Background: a spraying drone carries two battery packs under its frame, and the pilot changes them in the field without tools.

Requirements, from the centre of the tray's upper surface, x across and y forward:
- Packs: 118 x 215 x 65 mm and 3.5 kg each, side by side with 10 mm between them, on 1 mm rubber pads.
- Six 8 mm posts, in silicone sleeves of 10 mm outside diameter, end on this surface at x = 0 and +/-134, y = +/-95, with M4 threads.
- The frame is 78 mm above, and the top of the liquid tank 7 mm below.
- The packs come in from the rear and mustn't slide out in flight.
- Two straps, 25 x 1.5 mm, go round both packs at y = +/-55.
- Hard landings of 3 g; rain and spray.
- 200 a year, as light as is sensible.

A flat sheet with two upturned edges does this, so I laser-cut and bend it from 1.5 mm 5052-H32, which takes a bend of its own thickness inside.

The front edge is a 20 mm stop. The rear one is a 5 mm lip, of which 4 mm stands above the pads. There are 12 mm between packs and frame, so a pack is lifted over the lip, pushed to the stop and dropped. It has 3 mm of play lengthwise.

The lip also stiffens the rear edge between posts. At 3 g that edge carries about 52 N over 134 mm, or 0.87 N m. The lip alone would see 82 MPa, less than half of yield.

Four windows of 82 x 76 mm save nearly 100 g and leave bars under the packs' edges and middles. The straps pass through 31 x 3 mm slots just outside the packs.

The part in OpenSCAD (millimetres):

```openscad
// Battery tray. The packs go in over the rear lip, meet the front stop and drop between the two.

$fn = 96;
eps = 0.01;

POST_X = 134;
POST_Y = 95;
POST_SLEEVE_D = 10;
TRAY_W = 284;
TRAY_L = 218;  // its length between the front stop and the rear lip
TRAY_T = 1.5;
TRAY_STOP = 20;
TRAY_LIP = 5;
BATTERY = [118, 215, 65];
BATTERY_PITCH = BATTERY[0] + POST_SLEEVE_D;
PACKS_W = 2 * BATTERY[0] + POST_SLEEVE_D;  // straps draw the packs to the middle posts, 6 clear of the outer ones
STRAP_W = 25;
STRAP_T = 1.5;
STRAP_Y = 55;
M4_CLEAR = 4.5;
POSTS = [for (x = [-POST_X, 0, POST_X], y = [-POST_Y, POST_Y]) [x, y]];

inner = TRAY_L / 2;
outer = TRAY_L / 2 + TRAY_T;
radius = 2 * TRAY_T;

function arc(centre, r, from, to, steps = $fn / 4) =
    [for (i = [0:steps]) let (a = from + (to - from) * i / steps) centre + r * [cos(a), sin(a)]];

module rounded_rectangle(w, l, r) {
    offset(r) square([w - 2 * r, l - 2 * r], center = true);
}

module slot(l, w) {
    hull()
        for (y = [-1, 1])
            translate([0, y * (l - w) / 2]) circle(d = w);
}

module tray_openings() {
    for (x = [-1, 1], y = [-1, 1]) {
        translate([x * BATTERY_PITCH / 2, y * STRAP_Y])
            rounded_rectangle(BATTERY[0] - 36, 2 * STRAP_Y - 34, 12);
        translate([x * (PACKS_W + STRAP_T) / 2, y * STRAP_Y])
            slot(STRAP_W + 6, STRAP_T + 1.5);
    }
    for (p = POSTS)
        translate(p) circle(d = M4_CLEAR);
}

module side() {
    polygon(concat(
        arc([-outer + radius, radius - TRAY_T], radius, 180, 270),
        arc([outer - radius, radius - TRAY_T], radius, 270, 360),
        [[outer, TRAY_STOP], [inner, TRAY_STOP], [inner, 0],
         [-inner, 0], [-inner, TRAY_LIP], [-outer, TRAY_LIP]]
    ));
}

// rounds the two upper corners of an upright wall centred on y
module wall_corners(y, top) {
    for (m = [0, 1])
        mirror([m, 0, 0])
            translate([TRAY_W / 2 - radius, y, top - radius])
                rotate([90, 0, 0])
                    linear_extrude(TRAY_T + 2 * eps, center = true)
                        difference() {
                            square(radius + eps);
                            circle(radius);
                        }
}

difference() {
    rotate([90, 0, 90])
        linear_extrude(TRAY_W, center = true) side();
    wall_corners(-(inner + outer) / 2, TRAY_LIP);
    wall_corners((inner + outer) / 2, TRAY_STOP);
    translate([0, 0, -TRAY_T - eps])
        linear_extrude(TRAY_T + 2 * eps) tray_openings();
}
```
